A friction disc in a servo motor's brake is squeezed against this fixed plate. z = 0 is the friction face; the plate's room lies on the +z side.
- Disc: 88 mm across, pressed on with 507 N; drag up to 9 N m.
- The disc's toothed hub, 58.4 mm across, turns inside the plate.
- Three spacers of 7 mm diameter touch the face on a 97 mm circle at 30°, 150° and 270°. M4 countersunk screws pass through plate and spacers.
- Electrical sockets fill the space at the top, at 90°: 12 mm to each side, from 45.5 mm above the axis.
- Live solder ends stand at z = 6.9 on a radius of 42 mm. At least 2.5 mm of air must part them from plate and screws.
- 12,000 a year are needed.

A full ring out to the spacers would hit the sockets. The plate is therefore only as large as the disc, 88 mm, and reaches the spacers with three ears; at the top it ends 1.5 mm below the sockets.

Live solder limits the thickness. 3.8 mm leaves 3.1 mm of air, and the screw heads lie flush in their countersinks. These are 9 mm wide and leave about 1.5 mm of straight hole below.

The bore of 62 clears the turning hub by 1.8 mm all round. The ears have a radius of 7 mm, which keeps a 2.5 mm rim about each countersink, and straight flanks run from them into the ring.

Mild steel S235 is blanked and drilled, and the friction face is ground, since disc and spacers both bear on it.

The part in OpenSCAD (millimetres):

```openscad
// Brake plate.

$fn = 360;

CLEARANCE = 4.5;  // M4
SINK = 9;  // for ISO 10642 heads, M4
BRAKE_CIRCLE = 97;
SPACER_ANGLES = [30, 150, 270];
DISC_D = 88;
PLATE_BORE = 62;
PLATE_THICK = 3.8;
PLATE_EAR = 7;
eps = 0.01;

SPACER_SPOTS = [for (a = SPACER_ANGLES) BRAKE_CIRCLE / 2 * [cos(a), sin(a)]];

// A ring with three ears, which leaves room for the board's sockets.
module plate_outline() {
    difference() {
        for (spot = SPACER_SPOTS)
            hull() {
                circle(d = DISC_D);
                translate(spot) circle(PLATE_EAR);
            }
        circle(d = PLATE_BORE);
    }
}

// A through hole with a 90 degree countersink, down from z = 0.
module countersunk_hole() {
    depth = (SINK - CLEARANCE) / 2;
    translate([0, 0, -PLATE_THICK - eps])
        cylinder(h = PLATE_THICK + 2 * eps, d = CLEARANCE);
    translate([0, 0, -depth])
        cylinder(h = depth + eps, r1 = CLEARANCE / 2, r2 = SINK / 2 + eps);
}

difference() {
    linear_extrude(PLATE_THICK) plate_outline();
    for (spot = SPACER_SPOTS)
        translate([spot.x, spot.y, PLATE_THICK]) countersunk_hole();
}
```
